A toy drone "shoots" with an infrared LED, and the beam is too wide. At 2 m the spot should be no more than 0.5 m across. The LED's beam has a full angle of 20 degrees. Please design the lens at the muzzle.

Measure from the seat in the barrel, with forward positive. The lens lies against this seat in a bore of radius 4.85 that runs 2.4 forward to the mouth. Behind the seat a tube of radius 4.2 leads back to the LED. The LED's tip is at -7.8, and it shines as if from a point near -10.5. Two small visible lamps sit beside it, and their light should show on the lens's face. The lens is glued in.

It is on the nose, so it meets walls, though the barrel's rim should take the blow. Indoor use; 100,000 pieces a year.

A spot of 0.5 m at 2 m means a full angle of 14 degrees, and I aim for about 10 to leave room for error. With the source 10.5 mm behind it, a lens of focal length f scales the angle by 1 - 10.5/f, so f should be near 21 mm.

Polycarbonate passes this infrared and survives knocks, and moulding gives the curve directly. A convex back that rises 0.65 mm over a radius of 4.0 has a curvature radius of 12.6 mm. With an index of 1.57 in the infrared that gives f = 12.6/0.57 = 22.1 mm.

The curve faces backwards into the tube, and the flat rim round it rests on the seat. The disc is 9.5 mm across and 1.3 thick, so its face lies 1.1 mm inside the mouth, out of harm. V-grooves 0.2 mm wide, in a 1 mm grid, catch the visible light. They cost the beam about a third of the face. A 0.4 mm flat on the edge makes room for the gate's stub.

The model, in FreeCAD:

```python
"""Nose lens. Its flat face, with a grid of grooves, looks along +z; its convex back reaches into the barrel's tube."""

import math

import FreeCAD as App
import Part
from FreeCAD import Vector

GRID_PITCH, GRID_GROOVE = 1, 0.2  # on the lens's face; the grooves catch the front light, and the beam passes between them
TUBE_R = 4.2
LENS_D = 9.5
LENS_T = 1.3
LENS_SAG = 0.65
GATE_FLAT = 0.4  # on the lens's rim, so that the gate's stub stays inside its seat

r, lines = LENS_D / 2, int(LENS_D / GRID_PITCH) - 1

back_r = TUBE_R - 0.2
sphere_r = (back_r**2 + LENS_SAG**2) / (2 * LENS_SAG)
half = math.asin(back_r / sphere_r) / 2
start, end = Vector(0, 0, -LENS_SAG), Vector(back_r, 0, 0)
middle = Vector(sphere_r * math.sin(half), 0, sphere_r * (1 - math.cos(half)) - LENS_SAG)
back = Part.Arc(start, middle, end).toShape()
rim = Part.makePolygon([
    end,
    Vector(r - 0.2, 0, 0),
    Vector(r, 0, 0.2),
    Vector(r, 0, LENS_T),
    Vector(0, 0, LENS_T),
    start,
])
profile = Part.Face(Part.Wire([back] + rim.Edges))
lens = profile.revolve(Vector(0, 0, 0), Vector(0, 0, 1), 360)
lens = lens.cut(Part.makeBox(LENS_D, 2 * LENS_D, 2 * LENS_D, Vector(r - GATE_FLAT, -LENS_D, -LENS_D)))

grooves = []
for i in range(lines):
    x, g = (i - (lines - 1) / 2) * GRID_PITCH, GRID_GROOVE / 2
    square = Part.makePolygon([
        Vector(x + g, -LENS_D, LENS_T),
        Vector(x, -LENS_D, LENS_T + g),
        Vector(x - g, -LENS_D, LENS_T),
        Vector(x, -LENS_D, LENS_T - g),
        Vector(x + g, -LENS_D, LENS_T),
    ])
    grooves.append(Part.Face(square).extrude(Vector(0, 2 * LENS_D, 0)))
for angle in (0, 90):
    lens = lens.cut([groove.rotated(Vector(0, 0, 0), Vector(0, 0, 1), angle) for groove in grooves])

result = lens
Part.show(result)
```
